A robot thumb swings sideways when a nut runs along this screw, and it must stay put when the current is cut. With the motor's face as datum, a 1.05 mm flat tang on the motor's shaft runs from 0.35 to 1.7 mm, inside a nose bored 4.6 mm; two thrust bearings, each 4 x 8 x 3.5 mm, and a 0.3 mm shim share the space from 1.6 to 9.7 mm with whatever the screw needs between them; a bush for a 4 mm journal follows to 10.7 mm. The nut, 6.5 mm long on the screw and tapped to suit, works with its centre between 19 and 26.6 mm, and beyond the bush the screw passes a slot 4.8 mm wide. The motor gives 0.13 N m at its current limit and 820 rpm running free; the thumb needs 262 N in either direction and 8 mm/s. One per hand makes 200 a year.

The thread decides everything else. No. 6-32 has a pitch of 0.794 mm and a lead angle of 4.8°, so it locks itself at a friction of 0.17. Without load it still runs at 820 / 60 × 0.794 = 10.9 mm/s. At 30 % efficiency it gives 2π × 0.13 × 0.30 / 0.000794 = about 310 N, above the 262 N needed. Its 3.5 mm outside passes the slot.

Force comes from both directions, so a collar sits between the two thrust bearings. The space leaves it 0.8 mm. It is 7.2 mm across, a little less than the bearings, so it can't rub on the housing.

The thread runs to 30.6 mm, just past the nut's far end at 29.9 mm. The core, about 2.5 mm, sees 310 / 5 = 62 MPa. A slot 1.1 mm wide takes the motor's tang, so only torque passes to the gears.

Journals, collar and thread are turned from 303 stainless bar, and the slot is milled.

The part in CadQuery (millimetres):

```python
"""Swing screw."""

import cadquery as cq

LEAD_IN = 0.3
UNC_6 = 3.5  # No. 6-32: at 4.8 degrees, the steepest stock thread that still locks itself
JOURNAL, BEARING, HEIGHT = 4, 8, 3.5
COLLAR = 0.8
NOSE_WALL = 1
NOSE_LENGTH = 1.6
SCREW_END = 0.4
SHIM = 0.3
TANG_SLOT, TANG_DEPTH = 1.1, 1.4
SWING_SCREW = 30.6  # motor's face to tip

# Where the screw's collar begins and ends.
low = NOSE_LENGTH + HEIGHT + SHIM
high = low + COLLAR

seat_floor = NOSE_LENGTH + SHIM + COLLAR + 2 * HEIGHT
front = seat_floor + NOSE_WALL

r, journal, rim = UNC_6 / 2, JOURNAL / 2, BEARING / 2 - 0.4

screw_profile = [
    (0, SCREW_END),
    (journal - LEAD_IN, SCREW_END),
    (journal, SCREW_END + LEAD_IN),
    (journal, low),
    (rim, low),
    (rim, high),
    (journal, high),
    (journal, front),
    (r, front + LEAD_IN),
    (r, SWING_SCREW - 0.4),
    (r - 0.4, SWING_SCREW),
    (0, SWING_SCREW),
]

tang_slot = (
    cq.Workplane("XY")
    .rect(TANG_SLOT, 2 * BEARING)
    .extrude(SCREW_END + TANG_DEPTH)
)

result = (
    cq.Workplane("XZ")
    .polyline(screw_profile)
    .close()
    .revolve(360, (0, 0), (0, 1))
    .cut(tang_slot)
)
```
